- Seals the seam between the sheet lid of an electronics box and an aluminium beam above it, on a cart that sometimes gets splashed.
- The gap between lid and beam is 3 mm. The beam is 50 mm wide, and the lid's flat part ends 4.7 mm behind the beam's front edge, where it bends down.
- Across the cart, the seam runs between two side plates 466 mm apart.
- A stop button and a key switch hang down through both parts, 150 and 194 mm left of the cart's middle, on the beam's centreline. The lid's holes for them are 32 mm across, those in the beam's underside 36 mm, and their wiring must pass.
- The lid slides in from the rear, and comes off for service.
- 200 a year.

Sheet and welded beam won't be quite flat, so the seal must be soft and thicker than the gap. I take 4 mm closed-cell EPDM foam, which the lid squeezes to 3 mm. Open-cell foam would soak up the splashes, and neoprene gives off corrosive fumes under a laser.

One piece 466 mm long fills the seam from plate to plate. It is 42 mm wide, set to end just behind the lid's bend, so that it always presses on flat sheet.

Two 32 mm holes match those in the lid, and the foam forms a closed ring round each device. They lie 1 mm off the strip's middle, because the strip sits 1 mm behind the beam's centreline. At the narrowest place 4 mm of foam remains, and 12 mm between the holes.

The beam's 36 mm holes reach 2 mm further out than the foam's, though, so only 2 mm is pressed between beam and lid at the narrowest place, and 8 mm between the holes. That is too little for a strip placed by hand, as 1 mm of error halves it. So I ask the beam's designer to shrink its two lower holes to 32 mm, which brings back the full 4 mm, and 12 mm between the holes; whatever passes them has to pass the lid's 32 mm holes anyway. The gasket below is drawn to suit.

At 200 a year a laser cuts it without a die. It is bonded to the beam, so the lid can slide out beneath it once the stop button and the key switch are out.

CAD program (CadQuery, mm):

```python
"""Lid gasket. Drawn free. It shuts the seam, and rings the ways of the stop button and the key switch.

x points forward and y left, from the middle of the strip's underside, which lies 1 behind the beam's centreline.
POST_X and GASKET_X are the places of the beam's centreline and the strip's middle along the cart.
"""

import cadquery as cq

SIDE_Y = 233
POST_X = -607
LID_WAY = 32
GASKET_X, GASKET_W, GASKET_T = -608, 42, 4  # squeezed to 3 between lid and beam
STOP_Y = 150
KEY_SWITCH_Y = 194

gasket = (
    cq.Workplane("XY")
    .box(GASKET_W, 2 * SIDE_Y, GASKET_T, centered=(True, True, False))
    .pushPoints([(POST_X - GASKET_X, y) for y in (STOP_Y, KEY_SWITCH_Y)])
    .circle(LID_WAY / 2)
    .cutThruAll()
)

result = gasket
```
